- End cover of a spring balancer on a robot arm. A Ø40 rod slides out through it while two springs push against its inside.
- The can it closes has a Ø298 rim with a Ø258 recess, 6 mm deep, and eight M10 threads on a Ø276 circle.
- The springs bear on the inner side, 5 mm below the rim's face. The outer one is Ø246 with 26 mm wire, the inner one Ø178 with 20 mm wire. Together they push with up to 26 kN, 15.4 of it from the outer spring.
- The rod runs in a bronze bush, 46 mm outside and 60 mm long, which this part holds.
- The piston stays more than 200 mm away from the rim's face.
- The can must breathe as the rod moves.
- Quantity: 2,000 a year.

The thrust enters at the springs' mean radii and leaves at the screws, about 40 mm further out. Across a diameter that bends the cover with 26 kN / π × 40 mm = 330 N m. A flange 22 mm thick, weakened by two screw holes, sees under 20 MPa, and each screw carries 3.2 kN.

These screws are all that holds the springs in, and on the arm the springs never push with less than 2.7 kN. Whoever undoes the screws there can be hit by the cover, and nothing in its shape says so. So a warning label, 100 × 50 mm, is stuck on the painted outer face, across from the vent and inside the ring of screws: "Springs under load. Do not undo these screws on the arm. Hold the cover in a press." The balancer must come off the arm first: stand the arm upright, where the springs push least, and take their load off the pins with a jack screw through the can's rear opening before any pin is drawn. A press must hold the cover whenever the screws go in or out.

A Ø257.9 spigot, 5 mm deep, centres the cover in the can, and its face is the springs' seat. The bush is longer than the flange is thick, so a Ø70 neck runs 33 mm further in. It passes inside the inner spring, which is 138 mm clear. The bush ends flush with the outer face in a Ø46 bore. Flange and spigot take 27 mm of it and the neck the other 33 mm; a longer neck would hold nothing.

A 6 mm hole 50 mm from the axis lets the air in and out. I cast the head in ductile iron with the bore cored, because turning the neck from solid would waste most of a Ø296 disc. It is then turned and drilled in a jig.

The model, in FreeCAD:

```python
"""Balancer head."""

import math
import FreeCAD as App
import Part
from FreeCAD import Vector

CLEAR = {4: 4.5, 5: 5.5, 6: 6.6, 8: 9, 10: 11, 12: 13.5, 16: 17.5, 20: 22}


def polar(radius, angle):
    return radius * math.cos(math.radians(angle)), radius * math.sin(math.radians(angle))


def circle_of(count, d, first=0):
    return [polar(d / 2, first + 360 * k / count) for k in range(count)]


def stepped(start, steps, lead=0.5, inside=False):
    """The contour of a shaft or bore with steps (diameter, to level); each open edge has a lead-in."""
    lean = lead if inside else -lead
    contour = [(steps[0][0] / 2 + lean, start), (steps[0][0] / 2, start + lead)]
    for (d, level), (following, _) in zip(steps, steps[1:]):
        if (following > d) != inside:
            contour += [(d / 2, level), (following / 2 + lean, level), (following / 2, level + lead)]
        else:
            contour += [(d / 2, level - lead), (d / 2 + lean, level), (following / 2, level)]
    d, level = steps[-1]
    return contour + [(d / 2, level - lead), (d / 2 + lean, level)]


CAN_BORE = 254
HEAD_SCREWS = circle_of(8, 276, 22.5)
CAN_HEAD = stepped(-38, [(70, -5), (CAN_BORE + 4 - 0.1, 0), (296, 22)], 1) + stepped(-38, [(46, 22)], inside=True)[::-1]  # as long as the bush
CAN_HEAD_CUTS = [(CLEAR[10], 22, HEAD_SCREWS), (6, 27, [(50, 0)])]  # the small hole is the vent; the warning label goes opposite, its middle 90 from the axis

profile = [Vector(r, 0, z) for r, z in CAN_HEAD]
piece = Part.Face(Part.makePolygon(profile + profile[:1])).revolve(Vector(0, 0, 0), Vector(0, 0, 1), 360)

# Drilled from the top face, with 1 mm of overrun at both ends
tools = []
for d, depth, at in CAN_HEAD_CUTS:
    tools += [Part.makeCylinder(d / 2, depth + 2, Vector(x, y, 22 - depth - 1)) for x, y in at]

result = piece.cut(tools)
Part.show(result)
```
